A survey boat is lifted by two arched handles, and each end of a handle stands in a foot on the deck. Design that foot; all four are the same, 600 a year. The datum is the bolt's centre on the deck.
- One M6 bolt goes down into a nut in the deck.
- The handle is a 16 mm tube that comes down towards the bolt at 25° to the deck. Its end is 19.8 mm from the bolt and 18.2 mm up, on its axis. It may be held over its last 21 mm.
- The handle must take 450 N upward, so 225 N at each foot.
- The deck is 2.7 mm ASA and is bedded in soft sealant under the foot. Below the deck the nut's flange bears on an aluminium plate, 24 mm wide and 4 thick.
- Sun, salt water, bare hands.

225 N acting at the tube's entry, 38.8 mm from the bolt, bends the joint by 8.7 N m. That calls for a stiff socket, so I mould the foot in PA6 with 30 % glass. Six hundred a year is a small run for a tool, which is why it has only one slide, for the socket.

The socket is 21 mm deep and tapers from 16.6 mm at the mouth to 16.2. That frees the slide and leaves room for adhesive. The moment becomes a couple of about 620 N over 14 mm, which presses on the nylon with 7 MPa or so at the ends.

The sole is 32 mm wide and 4 thick, and spreads a push from above or from the side on the thin deck. The lift itself goes through the bolt to the nut and the plate under the deck. Above the sole the body is cored out from below to walls of about 3 mm, so that it cools evenly without sinks. Outer walls have 2° of draft. The bolt hole, 6.6 mm, is drilled afterwards.

The model, in FreeCAD:

```python
"""Handle foot. Its origin is the bolt, on the deck."""

import math
import FreeCAD as App
import Part
from FreeCAD import Vector

BOND = 0.1  # glue line
CLEAR = {3: 3.4, 4: 4.5, 5: 5.5, 6: 6.6}
Z_DECK = 148
HANDLE_BOLTS = 196
Z_HANDLE = 180
BAR_D = 16
BAR_TOP = 76
BAR_R = 48
BAR_ANGLE = 25
BAR_END = 22
FOOT_T = 4
FOOT_W = 32
FOOT_WALL = 3.2
SOCKET_D = 23


def turned(angle):
    return math.cos(math.radians(angle)), math.sin(math.radians(angle))


def tilted(origin, angle):
    return App.Placement(origin, App.Rotation(Vector(1, 0, 0), angle))


def placed(shape, placement):
    return shape.transformed(placement.toMatrix())


def above(plane, offset=0):
    """The space on the upper side of a plane."""
    return placed(Part.makeBox(200, 200, 200, Vector(-100, -100, offset)), plane)


def rounded_rectangle(width, length, r, z):
    x, y = width / 2, length / 2
    k = r * (1 - math.sqrt(0.5))
    return Part.Wire([
        Part.LineSegment(Vector(r - x, -y, z), Vector(x - r, -y, z)).toShape(),
        Part.Arc(Vector(x - r, -y, z), Vector(x - k, k - y, z), Vector(x, r - y, z)).toShape(),
        Part.LineSegment(Vector(x, r - y, z), Vector(x, y - r, z)).toShape(),
        Part.Arc(Vector(x, y - r, z), Vector(x - k, y - k, z), Vector(x - r, y, z)).toShape(),
        Part.LineSegment(Vector(x - r, y, z), Vector(r - x, y, z)).toShape(),
        Part.Arc(Vector(r - x, y, z), Vector(k - x, y - k, z), Vector(-x, y - r, z)).toShape(),
        Part.LineSegment(Vector(-x, y - r, z), Vector(-x, r - y, z)).toShape(),
        Part.Arc(Vector(-x, r - y, z), Vector(k - x, k - y, z), Vector(r - x, -y, z)).toShape(),
    ])


def tapered_block(width, length, radius, height, taper):
    inset = height * math.tan(math.radians(taper))
    bottom = rounded_rectangle(width, length, radius, 0)
    top = rounded_rectangle(width - 2 * inset, length - 2 * inset, radius - inset, height)
    return Part.makeLoft([bottom, top], True, True)


BAR_WAY = Vector(0, *turned(BAR_ANGLE))  # from the fore foot up into the arch
BAR_KNEE = Vector(0, -BAR_TOP / 2 - BAR_R * BAR_WAY.z, BAR_R * (BAR_WAY.y - 1))  # where the fore bend begins, from the middle of the top
BAR_START = BAR_KNEE - BAR_WAY * BAR_END
SOCKET_DEEP = BAR_END - 1
FOOT_MOUTH = tilted(BAR_START + BAR_WAY * SOCKET_DEEP + Vector(0, HANDLE_BOLTS / 2, Z_HANDLE - Z_DECK), BAR_ANGLE - 90)  # z along the bar, y down
FOOT_RIDGE = tilted(FOOT_MOUTH.Base, BAR_ANGLE)  # through the socket's axis


def foot_body(wall=0):
    body = tapered_block(SOCKET_D + 1.4 - 2 * wall, 60 - 2 * wall, 11.5 - wall, 44, 2)
    body = body.translated(Vector(0, 39, 0))
    body = body.cut(above(FOOT_RIDGE, SOCKET_D / 2 - wall))
    body = body.cut(above(FOOT_MOUTH))
    up = FOOT_RIDGE.Rotation.multVec(Vector(0, 0, 1))
    ridge = max(body.Faces, key=lambda f: f.CenterOfMass.dot(up))
    edges = sorted(ridge.Edges, key=lambda e: e.CenterOfMass.y)[:-1]
    return body.makeFillet(9.5 - wall, edges)


def foot_pocket():
    """What is cored out from below: the nose, and the wedge under the socket."""
    drafted = tilted(FOOT_MOUTH.Base, BAR_ANGLE + 1.5 - 90)
    length = 2 * SOCKET_DEEP
    socket = Part.makeCylinder(BAR_D / 2 + FOOT_WALL, length, Vector(0, 0, -length))
    socket = socket.fuse(Part.makeBox(2 * SOCKET_D, SOCKET_D, length, Vector(-SOCKET_D, -SOCKET_D, -length)))
    socket = placed(socket.removeSplitter(), FOOT_MOUTH)
    socket = socket.common(above(drafted, -SOCKET_DEEP - FOOT_WALL))
    pocket = foot_body(FOOT_WALL).cut(above(drafted, -FOOT_WALL))
    return pocket.cut(socket)


def foot_moulding():
    plate = tapered_block(FOOT_W, 80, 14, FOOT_T, 2).translated(Vector(0, 28, 0))
    plate = plate.makeFillet(1.5, [e for e in plate.Edges if abs(e.CenterOfMass.z - FOOT_T) < 0.01])
    plate = plate.cut(above(FOOT_MOUTH))
    foot = foot_body().fuse(plate).removeSplitter()
    foot = foot.cut(foot_pocket())
    deep = SOCKET_DEEP + BOND
    bore = Part.makeCone(BAR_D / 2 + BOND, BAR_D / 2 + 0.3, deep, Vector(0, 0, -deep))
    sink_r = BAR_D / 2 + 0.8
    sink = Part.makeCone(sink_r - 1, sink_r, 1, Vector(0, 0, -1))
    return foot.cut(placed(bore, FOOT_MOUTH)).cut(placed(sink, FOOT_MOUTH))


foot = foot_moulding().cut(Part.makeCylinder(CLEAR[6] / 2, FOOT_T))

result = foot.removeSplitter()
Part.show(result)
```
